- Carries the driver's seat and covers the rear frame of a compact tractor.
- Datum: x back from the steering axis, y from the centre line, z from the ground.
- Frame sides: outer faces at y ±258, top edges at z 758. M8 screws enter them from outside at x 470, 640 and 960, z 734.
- Behind, a wall rises past the deck; its front face is at x 1,056.
- Seat rails, 36 mm wide, stand at z 770 on M8 bolts at x 340 and 900, y ±150. The bolts screw into weld nuts DIN 929 under the deck.
- Load: a driver of 1,000 N and an 18 kg seat.
- The seat also carries the lap belt, at about x 800, z 1,065. As the tractor has a roll bar, the belt must hold 4,450 N forward and up at 45°, plus four times the seat's weight (ISO 3776-2).
- The seat switch's lead needs a 20 mm grommet hole at (600, 205).
- Hoses and cables beneath must be within a hand's reach.
- Rain, mud and boots; 100 a year.

A folded tray suits this: the top bears the seat, and its edges both stiffen it and hold it. It is 4 mm S235, laser-cut and bent three times.

The side flaps hang 56 mm below the seat's face, outside the frame, so the screws go in from the side with the seat in place. The top's underside lies 8 mm above the frame's edges, which clears the 5 mm inside radius of the bends. At the front a third flap slopes down and stiffens the free edge. The rear edge lies level with the ends of the side bends, at x 1,028, and stops 28 mm short of the wall.

Under the seat a window of 600 × 210 mm gives a hand access to the hoses once the seat is unbolted. It ends at y 105, so 27 mm of plate remain between it and each rail.

The lap belt is too much for the deck alone. With the seat's share it pulls 5,160 N, which is 3,650 N up and as much forward, and lifts each rear rail bolt with 3,650 × (460 + 295) / 560 / 2 = 2,460 N. At the side bend, 103 mm away, that makes 253 N m, and the 206 mm or so of plate that share it fold at 194 N m. So the rear frame's designer is asked for a tube of 40 × 40 × 4 mm, 500 mm long, welded between the frame's sides at x 900 with its top at z 766, where the deck lies on it. The rear rail bolts pass through the deck and screw into M8 threaded bushes welded through the tube, in place of weld nuts. The seat then still unbolts from above, and the bolts can't crush the tube. The tube bears the pull at about 50 MPa and leaves 490 mm of the window open ahead of it. The deck mustn't carry the seat until the frame has this tube.

The front bolts keep their weld nuts, whose collars are 10.5 mm across and don't enter a bolt's 9 mm hole, so the two holes at x 340 are 10.6 mm. The two at x 900 are 9 mm, as only the bolts pass there.

The part in build123d (millimetres):

```python
"""Seat deck."""

import math
from build123d import *

SKIN = 2
PANEL = 3
TRAY = 4
WALL = 8
BEND = {SKIN: 2.5, PANEL: 4, TRAY: 5, WALL: 12}  # inside bend radius of each thickness
GROMMET = 20
NUT_HOLE = 10.6  # takes the collar of an M8 weld nut
CLEAR = {3: 3.4, 4: 4.5, 5: 5.5, 6: 6.6, 8: 9, 10: 11, 12: 13.5, 16: 17.5}  # clearance holes
SIDES = (-1, 1)  # left, right
FRAME_IN = 250
FRAME_OUT = FRAME_IN + WALL
SEAT_DECK = 770
REAR_END = 1056
SEAT_DECK_BOLTS = [(x, 734) for x in (470, 640, 960)]
RAIL_Y = 150
RAIL_BOLTS = (340, 900)
RAIL_FEET = [(x, s * RAIL_Y) for x in RAIL_BOLTS for s in SIDES]
SEAT_LEAD = (600, 205)
Y = Vector(0, 1, 0)
Z = Vector(0, 0, 1)
CUT = Mode.SUBTRACT
BASE = (Align.CENTER, Align.CENTER, Align.MIN)


def spot(at, way, across=None):
    """A place whose z axis points along way."""
    return Location(Plane(Vector(at), x_dir=across, z_dir=Vector(way)))


def pierce(d, places, depth=12):
    """Holes along the z axes of the places, depth to each side."""
    with Locations(*places):
        Cylinder(d / 2, 2 * depth, mode=CUT)


def pad(length, width, z0, z1, r=4, at=(0, 0), mode=Mode.ADD):
    with BuildSketch(Plane.XY.offset(z0)) as plan:
        with Locations(at):
            RectangleRounded(length, width, r)
    extrude(plan.sketch, z1 - z0, mode=mode)


def boss(d, z0, z1, points=((0, 0),), mode=Mode.ADD):
    with Locations(*[(*p, min(z0, z1)) for p in points]):
        Cylinder(d / 2, abs(z1 - z0), align=BASE, mode=mode)


def folded(t, toward, *faces):
    """Folded sheet of thickness t on flat faces given by their corners. It lies on the side toward of the first face;
    each later face starts with two corners on an edge of an earlier one, and is bent from it there."""
    faces = [[Vector(p) for p in face] for face in faces]
    sides = lambda face: list(zip(face, face[1:] + face[:1]))
    normal = lambda face: sum((a.cross(b) for a, b in sides(face)), Vector()).normalized()
    along = lambda p, a, b: (p - a).cross((b - a).normalized()).length < 0.01
    if normal(faces[0]).dot(Vector(toward)) < 0:
        faces[0].reverse()
    setbacks, bends = [[0.0] * len(face) for face in faces], []
    for child, face in enumerate(faces[1:], 1):
        root = (face[0] + face[1]) / 2
        parent, k, a, b = next((i, k, a, b) for i in range(child) for k, (a, b) in enumerate(sides(faces[i]))
                               if along(face[0], a, b) and along(face[1], a, b) and (root - a).dot(root - b) < 0)
        if (face[1] - face[0]).dot(b - a) > 0:
            face[:] = [face[1], face[0], *face[:1:-1]]
        line, n, turned_to = (b - a).normalized(), normal(faces[parent]), normal(face)
        away = turned_to.dot(line.cross(n)) > 0
        radius, angle = BEND[t] + (0 if away else t), n.get_angle(turned_to)
        setbacks[parent][k] = setbacks[child][0] = radius * math.tan(math.radians(angle) / 2)
        bends.append((parent, k, child, line, n, angle, -radius if away else radius))
    for i, face in enumerate(faces):  # seams that close on themselves keep a gap for the weld
        for k, (a, b) in enumerate(sides(face)):
            if not setbacks[i][k] and any(other is not face and along(p, a, b) and along(q, a, b) for other in faces for p, q in sides(other)):
                setbacks[i][k] = 0.3
    flats = []
    for face, back in zip(faces, setbacks):
        inward = [normal(face).cross((b - a).normalized()) for a, b in sides(face)]
        flat = []
        for k, corner in enumerate(face):
            c = inward[k - 1].dot(inward[k])
            flat.append([corner + (inward[k - 1] * (back[k - 1] - c * back[k]) + inward[k] * (back[k] - c * back[k - 1])) / (1 - c * c)] * 2)
        flats.append(flat)
    solids = []
    for parent, k, child, line, n, angle, radius in bends:
        ends = [(flats[parent][k], 1), (flats[parent][(k + 1) % len(flats[parent])], 0), (flats[child][1], 0), (flats[child][0], 1)]
        reach = [corner[end].dot(line) for corner, end in ends]
        span = (max(reach[0], reach[2]) + 1, min(reach[1], reach[3]) - 1)
        marks = [corner[end] + line * (span[i % 2] - reach[i]) for i, (corner, end) in enumerate(ends)]
        for (corner, end), mark in zip(ends, marks):
            if (corner[end] - mark).length < 6 * t:
                corner[end] = mark
        strip = Face(Wire.make_polygon([marks[0], marks[1], marks[1] + n * t, marks[0] + n * t]))
        solids.append(Solid.revolve(strip, angle, Axis(marks[0] + n * radius, line if radius < 0 else -line)))
    bent = {(parent, k) for parent, k, *_ in bends} | {(child, 0) for child in range(1, len(faces))}
    for i, (face, flat) in enumerate(zip(faces, flats)):
        corners = []
        for k, (a, b) in enumerate(flat):
            kept = [p for p, edge in ((a, (k - 1) % len(flat)), (b, k)) if (i, edge) in bent]
            corners += kept if len(kept) == 2 and (a - b).length > 1e-4 else kept[:1] or [a]
        solids.append(Solid.extrude(Face(Wire.make_polygon(corners)), normal(face) * t))
    add(solids[-1].fuse(*solids[:-1], tol=1e-5))


def flip(p, side=1):
    """A point or direction of the left side, on that side."""
    p = Vector(p)
    return Vector(p.X, -side * p.Y, p.Z)


def span(p, q):
    """The face that two corners on the left make with their partners on the right."""
    return [Vector(p), flip(p), flip(q), Vector(q)]


z, y, front = SEAT_DECK - TRAY, FRAME_OUT, 300
with BuildPart() as deck:
    folded(TRAY, Z, span((front, -y, z), (REAR_END - 6, -y, z)), span((front, -215, z), (front - 62, -190, z - 92)),
           *[[(445, s * y, z), (1030, s * y, z), (1020, s * y, 714), (452, s * y, 714)] for s in SIDES])
    pierce(CLEAR[8], [spot((bx, s * y, bz), Y) for s in SIDES for bx, bz in SEAT_DECK_BOLTS], 6)
    boss(NUT_HOLE, z, SEAT_DECK, RAIL_FEET[:2], CUT)  # the front bolts' weld nuts
    boss(CLEAR[8], z, SEAT_DECK, RAIL_FEET[2:], CUT)  # the rear bolts screw into the frame's cross tube
    boss(GROMMET, z, SEAT_DECK, [SEAT_LEAD], CUT)
    pad(600, 210, z, SEAT_DECK, 40, (690, 0), CUT)  # under the seat pan, for a hand on the hoses

result = deck.part
```
